The pan closes a hot plate's housing from below, carries the electrics and stands on the feet. It comes off for service.

Datum: the plate's vertical axis (x, y in mm, y to the rear); heights from the housing's lower edge.
- Housing, inside: 317 wide, y = -223.5 to 153.5. The front is upright for 11, then slopes back at 50°.
- M4 screws through its sides: height 10, y = -165 and 105.
- Feet, M6: x ±138, y = -200 and 130.
- Control board, M3 pillars: 110 x 90 round (-65, -10).
- Power supply, M3: (70.5, -98), (109.5, -98).
- Heat sink, M4: (45, 70), (75, 70).
- Earth studs, M4: (125, -30), (-90, 115).

The unit weighs 13.4 kg. A 30 N rearward push on its open lid acts 0.48 m above the bench. Cooling air enters from below, without a fan. 300 a year.

Board, power supply and heat sink all stand on this one sheet, so it is a shallow tray of 1.5 mm galvanised steel DX51D, laser cut and bent. The zinc needs no paint, so the earth studs have bare metal round them.

It measures 316.4 x 375.5 mm, which leaves 0.3 mm at each side of the housing and 0.75 mm at each end. The side flanges are 18 mm high: the M4 clinch nuts at height 10 sit clear of both bend and edge. They stop 10 mm short of the pan's ends; at the front they would otherwise meet the slope. The end flanges are 9 mm high and stay behind the 11 mm upright.

On average a foot carries 13.4 × 9.81 / 4 = 33 N. The lid's push adds 30 × 0.48 / 0.33 / 2 = 22 N to each rear one. The feet's holes lie about 13 mm from the side bends, so bending doesn't pull them oval.

Fifteen slots of 30 x 3 mm near the front let air in.

The model, in build123d:

```python
"""Bottom pan."""

from build123d import *

STEEL = 1.5
BASE_W = 320
FRONT = -225
REAR = 155
VENT_W = 3
VENT_L = 30
FOOT_H = 20
FOOT_X = 138
FOOT_IN = 25
PAN_EARTHS_AT = [(125, -30), (-90, 115)]
GRILLE_PITCH = 12
GRILLE_SLOTS = 15
INTAKE_Y = -140
PAN_SIDE, PAN_END, PAN_PLAY, PAN_SCREW_H, PAN_SCREW_Y = 18, 9, 0.3, 10, (-165, 105)
BOARD_AT = (-65, -10)
BOARD_SCREWS = (110, 90)
PILLAR_H = 10
SUPPLY_AT = (90, -98)
SUPPLY_SCREWS = 39
SINK_AT = (60, 70)
SINK_SCREWS = 30
CLEAR = {3: 3.4, 4: 4.5, 5: 5.5}
CLINCH = {4: (5.4, 7.9, 2), 6: (8.7, 11, 4)}  # shank, body, height
PILLAR_D = 4.2
PAN_Z = FOOT_H + STEEL
INNER_W = BASE_W - 2 * STEEL
LOW = (Align.CENTER, Align.CENTER, Align.MIN)
FLIP = Rot(180, 0, 0)


def grid(x_pitch, y_pitch, across=2, along=2):
    return [(p.position.X, p.position.Y) for p in GridLocations(x_pitch, y_pitch, across, along).local_locations]


def up(points, z=0):
    return [Pos(x, y, z) for x, y in points]


def down(points, z=0):
    return [place * FLIP for place in up(points, z)]


def lifted(places, by):
    return [place * Pos(0, 0, by) for place in places]


def behind(places, by):
    return [place * FLIP for place in lifted(places, -by)]


BASE = Pos(0, 0, FOOT_H)
SUPPLY = Pos(*SUPPLY_AT, PAN_Z) * Rot(0, 0, 180)
SINK = Pos(*SINK_AT, PAN_Z) * Rot(0, 0, 90)
PCB = BASE * Pos(*BOARD_AT, PILLAR_H)
SINK_FOOT_AT = grid(0, SINK_SCREWS, 1, 2)
FEET = up([(x, y) for x in (-FOOT_X, FOOT_X) for y in (FRONT + FOOT_IN, REAR - FOOT_IN)], FOOT_H)
PAN_FIX = [Pos(side * BASE_W / 2, y, FOOT_H + PAN_SCREW_H) * Rot(0, side * 90, 0) for side in (-1, 1) for y in PAN_SCREW_Y]
BOARD_FIX = [PCB * p for p in up(grid(*BOARD_SCREWS), -PILLAR_H)]
SUPPLY_FIX = [SUPPLY * p for p in down(grid(SUPPLY_SCREWS, 0, 2, 1), -STEEL)]
SINK_FIX = [SINK * p for p in down(SINK_FOOT_AT, -STEEL)]
PAN_EARTHS = up(PAN_EARTHS_AT, FOOT_H)
PAN_NUTS = behind(PAN_FIX, 2 * STEEL + PAN_PLAY)


def punches(places, d, piece):
    """Holes through one wall at places of the product, for the piece that stands at `piece`."""
    with BuildPart(mode=Mode.PRIVATE) as pins:
        with Locations([piece.inverse() * place for place in places]):
            Cylinder(d / 2, 4 * STEEL)
    return pins.part


def folded(width, depth, t, sides, ends, last=None):
    """A floor with four walls bent up at a radius of t; sides and ends are (length, height)."""
    with BuildPart(mode=Mode.PRIVATE) as box:
        Box(width - 4 * t, depth - 4 * t, t, align=LOW)
        for turn, (out, span, (length, height)) in enumerate(zip((width, depth) * 2, (depth, width) * 2, (sides, ends, sides, last or ends))):
            section, centre = Plane.XZ.rotated((0, 0, 90 * turn)), out / 2 - 2 * t
            with BuildSketch(section), Locations((centre, 2 * t)):
                Circle(2 * t)
                Circle(t, mode=Mode.SUBTRACT)
                Rectangle(2 * t, 2 * t, align=(Align.MIN, Align.MAX), mode=Mode.INTERSECT)
            extrude(amount=min(length, span - 4 * t) / 2, both=True)
            with BuildSketch(section), Locations((centre + t, 2 * t)):
                Rectangle(t, height - 2 * t, align=Align.MIN)
            extrude(amount=length / 2, both=True)
    return box.part


width, depth = INNER_W - 2 * PAN_PLAY, REAR - FRONT - 3 * STEEL
with BuildPart() as pan:
    add(Pos(0, (FRONT + REAR) / 2) * folded(width, depth, STEEL, (depth - 20, PAN_SIDE), (width - 20, PAN_END)))
    for places, d in ((FEET, CLINCH[6][0]), (PAN_NUTS, CLINCH[4][0]), (BOARD_FIX, PILLAR_D),
                      (SUPPLY_FIX, CLEAR[3]), (SINK_FIX, CLEAR[4]), (PAN_EARTHS, 4)):
        add(punches(places, d, BASE), mode=Mode.SUBTRACT)
    with BuildSketch(), Locations((0, INTAKE_Y)), GridLocations(GRILLE_PITCH, 0, GRILLE_SLOTS, 1):
        SlotOverall(VENT_L, VENT_W, rotation=90)
    extrude(amount=STEEL, mode=Mode.SUBTRACT)

result = pan.part
```
